Each prosthetic knee has two rotary valves that throttle its damper's oil, and this core is the part that turns, through 90 degrees, driven by a gearmotor of 60 N mm; 3,000 a year are needed. It runs in a bronze sleeve of 6 mm bore on a thrust washer, whose upper face is the datum: two opposite 2.5 mm ports at 13 mm height bring oil at up to 160 bar, 4 mm outlets at 6.5 mm lead to a drain at 4.5 bar, the bore's roof is at 16 mm, and a coupler from 7.3 to 16.5 mm below takes a 3 mm stem in a slot 2.02 mm wide, which lies square to the ports when the valve is shut. The motor's shaft fills that slot from below, up to 12.1 mm under the datum, and between washer and coupler the stem runs through a bush with an O-ring that keeps the oil in. From shut it must open gently to 0.35 mm² over about 33 degrees for standing, then to 8 mm² for the swing.

High pressure must not press the core sideways or endways, or the motor could not turn it. So everything is doubled at 180 degrees, and both ends are connected to the drain.

The body is 5.97 mm across and 15.8 mm long, turned from 42CrMo4 and ground to its sleeve. A waist of 3 mm diameter lies opposite the outlets. Two flutes, 2.5 mm wide, run from the waist out through the top end; they carry the swing's flow and also drain the space under the roof. They start 1 mm below the waist's top, in the sides of its 3 mm neck, so their full section of 8.4 mm² is open. Flutes that ended level with the waist's top would be a tenth too tight for the swing: the neck would cover part of each and leave 3.6 mm², so 7.2 mm² in all against the 8 needed.

For standing, a 0.4 mm wide notch leads into each flute. Its floor follows an arc about a centre 0.85 mm off the axis, so it deepens steadily. In the shut position its tip is about 7 degrees short of the port, which is the sealing overlap.

The stem ends in a 2 mm thick tongue that slides into the coupler, so motor and core need not line up perfectly.

CAD program (FreeCAD, mm):

```python
"""Valve core, drawn shut, with the sleeve's ports on the Y axis. The datum, the thrust washer's upper face, lies at z = 35.5."""

import math
import FreeCAD as App
import Part
from FreeCAD import Vector

SLEEVE_Z = (28.5, 53)
CORE_D = 6
CORE_SEAT = 35
STEM_D = 3
SLEEVE_ROOF = 1.5
METER_Z = 48.5
WINDOW_D = 2.5
WINDOW_THROW = 2.2
NOTCH_W = 0.4
NOTCH_TIP = 58
NOTCH_THROW = 0.85
CORE_WAIST = (39.5, 45)
FLUTE_SINK = 1  # the flutes start so far below the waist's top, in the sides of its neck, which would else cover part of them
COUPLER_Z = (19, 28.2)
TONGUE_T = 2


def sin(angle):
    return math.sin(math.radians(angle))


def cos(angle):
    return math.cos(math.radians(angle))


def brick(x0, x1, y0, y1, z0, z1):
    """A box between its faces."""
    return Part.makeBox(x1 - x0, y1 - y0, z1 - z0, Vector(x0, y0, z0))


def turned(points):
    """An outline in (radius, z), revolved about Z."""
    outline = Part.makePolygon([Vector(r, 0, z) for r, z in points + points[:1]])
    return Part.Face(outline).revolve(Vector(0, 0, 0), Vector(0, 0, 1), 360)


def broken(points, size):
    """An anticlockwise outline in (radius, z) with its square outer corners chamfered."""
    out = []
    for a, b, c in zip(points[-1:] + points, points, points[1:] + points[:1]):
        here = Vector(b[0], b[1], 0)
        come = (here - Vector(a[0], a[1], 0)).normalize()
        go = (Vector(c[0], c[1], 0) - here).normalize()
        if b[0] and come.cross(go).z > 0.999:
            start, end = here - come * size, here + go * size
            out += [(start.x, start.y), (end.x, end.y)]
        else:
            out.append(b)
    return out


def ring(bore, d, z0, z1):
    """The outline of a plain ring, or of a groove."""
    return [(bore / 2, z0), (d / 2, z0), (d / 2, z1), (bore / 2, z1)]


def grooved(profile, *grooves):
    """A turned piece with grooves round its outside."""
    piece = turned(profile)
    for root, z0, z1 in grooves:
        piece = piece.cut(turned(ring(root, 60, z0, z1)))
    return piece


CORE_R = CORE_D / 2 - 0.015
CORE_ROOF = SLEEVE_Z[1] - SLEEVE_ROOF
CORE_Z, CORE_COLLAR = (sum(COUPLER_Z) / 2 + 0.2, CORE_ROOF - 0.2), CORE_SEAT + 0.5
VALVE_CORE = broken([(0, CORE_Z[0]), (STEM_D / 2, CORE_Z[0]), (STEM_D / 2, CORE_COLLAR), (CORE_R, CORE_COLLAR), (CORE_R, CORE_Z[1]), (0, CORE_Z[1])], 0.1)
CORE_GROOVE = (STEM_D, *CORE_WAIST)


def tongue_flats(z0, z1):
    """The two flats that leave a tongue on a shaft's end."""
    return [brick(-3, 3, y, y + 2, z0, z1) for y in (TONGUE_T / 2, -TONGUE_T / 2 - 2)]


def flute():
    """The flute on the +X side, round at its root and open outwards."""
    r, z = WINDOW_D / 2, CORE_WAIST[1] - FLUTE_SINK
    top, bottom = Vector(WINDOW_THROW, r, z), Vector(WINDOW_THROW, -r, z)
    root = Part.Arc(top, Vector(WINDOW_THROW - r, 0, z), bottom).toShape()
    sides = Part.makePolygon([bottom, Vector(CORE_D, -r, z), Vector(CORE_D, r, z), top])
    return Part.Face(Part.Wire([root] + sides.Edges)).extrude(Vector(0, 0, CORE_Z[1]))


NOTCH_CENTRE = (-NOTCH_THROW * sin(NOTCH_TIP), NOTCH_THROW * cos(NOTCH_TIP))


def metering_notch():
    """The notch whose floor is an arc off the core's axis."""
    z = METER_Z - NOTCH_W / 2
    corners = [(0, 0), (CORE_D, 0), (CORE_D * cos(NOTCH_TIP + 10), CORE_D * sin(NOTCH_TIP + 10)), (0, 0)]
    sector = Part.Face(Part.makePolygon([Vector(x, y, z) for x, y in corners])).extrude(Vector(0, 0, NOTCH_W))
    floor = Part.makeCylinder(math.hypot(CORE_R, NOTCH_THROW), NOTCH_W + 2, Vector(*NOTCH_CENTRE, z - 1))
    return sector.cut(floor)


core = grooved(VALVE_CORE, CORE_GROOVE)
for flat in tongue_flats(COUPLER_Z[0], COUPLER_Z[1] + 0.1):
    core = core.cut(flat)
for tool in (flute(), metering_notch()):
    for turn in (0, 180):
        core = core.cut(tool.rotated(Vector(0, 0, 0), Vector(0, 0, 1), turn))

result = core.removeSplitter()
Part.show(result)
```
